On the lid of a sealed hard drive, two screw heads sit in dimples about 7.5 mm wide, and a label has to close both airtight while leaving the drive's breather hole open. With x from the lid's centreline, positive to the left as you face the lid from outside with its plug end down, and y from the plug end of the drive's base, 0.5 mm beyond the lid's own edge, the dimples are at (-7.7, 74.5) and (0, 36.7) mm and the 1 mm breather hole is at (21, 76); the lid is flat for x within ±26 and y up to 96, but its front half is flat only within 30 mm of (0, 36.7), and its rear corners are cut at 45° from (±26, 92.5) to (±22.5, 96). The label may stand 0.2 mm proud at most, works in server air of 5 to 55 °C, and is needed 2,000,000 times a year.

The label has to seal two dimples and lie wholly on the flat, since an edge on the slope would lift. I use 0.1 mm adhesive polyester (PET), half the height allowed, cut on a steel-rule die.

The outline is 50 mm wide and runs from y = 9 to 93, which covers both dimples with a wide band of adhesive all round. A square front corner at (25, 9) would be 37 mm from (0, 36.7), well off the flat. A 20 mm radius brings the edge back to within 29.2 mm. The rear corners would fit even square, and get 3 mm so that they don't peel.

The hole over the breather is 3 mm wide, so the label can be stuck on up to 1 mm out of place before it covers any of the 1 mm hole. It leaves a 2.5 mm web to the label's side edge.

CAD program (CadQuery, mm):

```python
"""Cover label, drawn with its adhesive face up (+Z): the lid lies above it, and x and y are the lid's."""

import cadquery as cq

FOIL = 0.1
BREATHER = (21, 76)
COVER_LABEL, LABEL_VENT_D = [(25, 9, 20), (25, 93, 3)], 3  # it seals the screws of pivot and spindle

# the +x corners: (x, y, radius)
(x, bottom, bottom_radius), (_, top, top_radius) = COVER_LABEL
thickness = FOIL
holes = [BREATHER]
d = LABEL_VENT_D

piece = (
    cq.Workplane("XY", origin=(0, bottom, 0))
    .box(2 * x, top - bottom, thickness, centered=(True, False, False))
    .edges("|Z").edges("<Y").fillet(bottom_radius)
    .edges("|Z").edges(">Y").fillet(top_radius)
    .faces(">Z").workplane(origin=(0, 0, 0))
    .pushPoints(holes)
    .hole(d)
)

result = piece
```
